Background: a belt grinder's front roller must move to tension the belt, then stand firm. This arm carries it against the outside of a flat steel frame.

Seen from outside, with the pivot as datum:
- Pivot: M4 screw through the frame.
- Roller axle: M6 screw, 17 mm from the pivot. It comes from outside, through the roller's bearings and a 12 mm collar that bears on the arm, then through a slot in the frame to a nut. The roller must stay together on the arm while that nut is slack.
- Spring: hooked on a 4 mm grooved pin, 15 mm from the pivot, 136° clockwise from the axle. It pulls with 60 N, 5.5 mm outside the arm, on a 10.5 mm lever.
- The arm swings 28° back and 9° forward from its working place.
- Belt pull up to 50 N, 20.5 mm outside the arm.
- Grit; 3,000 needed yearly.

Two short legs from one pivot are all this needs: a flat lever, laser cut from 2.5 mm C45. Flat faces matter most, because the nut clamps the arm against the frame and so squares the axle.

The axle's hole is tapped M6. The screw pulls collar, bearings and roller tight onto the arm, so they stay together while the nut is slack and the arm swings. The sheet gives only 2.5 turns of thread, hence C45 and not mild steel.

The axle's leg is 12 mm wide, the same as the collar, and leaves 3 mm round the thread. The spring's leg is 10 mm wide, with 3 mm round the pressed pin. The hook pulls 6.75 mm from the arm's mid-plane, which gives about 60 × 6.75 / 6.25 mm³ = 65 MPa beside the pin.

The spring puts 60 × 10.5 / 17 = 37 N on the axle. The pivot hole is 4.3 mm, so the arm turns freely on its M4 screw. Blackening adds almost nothing to the faces or holes.

CAD program (CadQuery, mm):

```python
"""Tension arm. The spring on its tail tensions the belt while the axle's nut is slack; the nut then clamps it square to the frame"""

import math

import cadquery as cq

PLATE = 2.5
M4_PIVOT = 4.3
AXLE_D = 6
ARM_L = 17
ARM_W = 12
ARM_LEAN = 4
PIN_D = 4
TAIL_L = 15
TAIL_W = 10
TAIL_DROP = 42

TAIL_ANGLE = -90 - ARM_LEAN - TAIL_DROP


def arm_tail():
    a = math.radians(TAIL_ANGLE)
    return TAIL_L * math.cos(a), TAIL_L * math.sin(a)


tail_x, tail_y = arm_tail()

arm = (
    cq.Workplane("XY")
    .center(ARM_L / 2, 0)
    .slot2D(ARM_L + ARM_W, ARM_W)
    .extrude(PLATE)
)
tail = (
    cq.Workplane("XY")
    .center(tail_x / 2, tail_y / 2)
    .slot2D(TAIL_L + TAIL_W, TAIL_W, TAIL_ANGLE)
    .extrude(PLATE)
)
arm = arm.union(tail)

for centre, d in (((0, 0), M4_PIVOT), ((ARM_L, 0), AXLE_D), (arm_tail(), PIN_D)):
    arm = arm.cut(cq.Workplane("XY").moveTo(*centre).circle(d / 2).extrude(PLATE))

result = arm
```
